Behind a 252 × 90 mm opening in a machine's 1 mm steel side panel, a recess must carry the mains switch, mains inlet, fuse and a round connector so that the switch and fuse, which stand up to 10 mm proud of their mounting face, are safe from knocks. Along the opening's horizontal centre line, measured from its middle and plus toward the machine's front (left as seen from outside), the neighbours are a snap-in rocker at +77 mm (cut-out 22 × 30 mm), a snap-in inlet at +11 mm (36 × 30 mm), an M12 fuse holder at −44 mm and an M16 connector at −88 mm. Both snap-in parts need sheet 1 mm thick; plugs are pushed in by hand, and 240 recesses are wanted a year.

The snap-in parts settle the sheet: 1 mm. DC01 is laser-cut with every cut-out in place, then folded into an open pan and welded behind the panel.

The pan measures 254 × 92 mm outside, so its inner faces line up with the 252 × 90 mm opening and its rim meets the panel's back. It is 30 mm deep. The mounting face then lies 30 mm behind the panel's outer face, and the switch and fuse stay at least 20 mm inside. Plugs may still stand out.

The four walls stop 3 mm short of the corners, so the folds don't collide. Round holes are 12.3 and 16.3 mm, giving the M12 and M16 threads 0.3 mm of play. There are also two 4 mm holes near the lower edge.

The model, in CadQuery:

```python
"""Socket recess. The origin is on the mounting sheet's hidden face, straight behind the opening's middle.
x runs toward the machine's front (left as seen from outside), y out through the opening, z up."""

import cadquery as cq

SKIN = 1
WIDTH, HEIGHT, DEPTH = 252, 90, 30
ROCKER_X, INLET_X, FUSE_X, SOCKET_X = 77, 11, -44, -88
ROCKER_CUT = (22, 30)
INLET_CUT = (36, 30)
SPARE_HOLE = 4
RECESS_SPARES = [(8, -31), (-112, -31)]


def channel(width, length, depth, t=SKIN):
    """A sheet on y = 0 with two flanges folded toward +y, running along z; width is over the flanges."""
    centered = (True, False, True)
    outer = cq.Workplane("XY").box(width, depth, length, centered=centered).edges("|Z and <Y").fillet(2 * t)
    inner = (
        cq.Workplane("XY", origin=(0, t, 0))
        .box(width - 2 * t, depth, length, centered=centered)
        .edges("|Z and <Y")
        .fillet(t)
    )
    return outer.cut(inner)


def pan(width, height, depth, t=SKIN):
    """A sheet on y = 0 with four flanges folded toward +y and notched corners."""
    sides = channel(width, height - 6 * t, depth, t)
    ends = channel(height, width - 6 * t, depth, t).rotate((0, 0, 0), (0, 1, 0), 90)
    return sides.union(ends)


recess = (
    pan(WIDTH + 2 * SKIN, HEIGHT + 2 * SKIN, DEPTH)
    .copyWorkplane(cq.Workplane("XZ"))
    .pushPoints([(ROCKER_X, 0)])
    .rect(*ROCKER_CUT)
    .cutBlind(-SKIN)
    .pushPoints([(INLET_X, 0)])
    .rect(*INLET_CUT)
    .cutBlind(-SKIN)
    .pushPoints([(FUSE_X, 0)])
    .circle(12.3 / 2)
    .cutBlind(-SKIN)
    .pushPoints([(SOCKET_X, 0)])
    .circle(16.3 / 2)  # GX16
    .cutBlind(-SKIN)
    .pushPoints(RECESS_SPARES)
    .circle(SPARE_HOLE / 2)
    .cutBlind(-SKIN)
)

result = recess
```
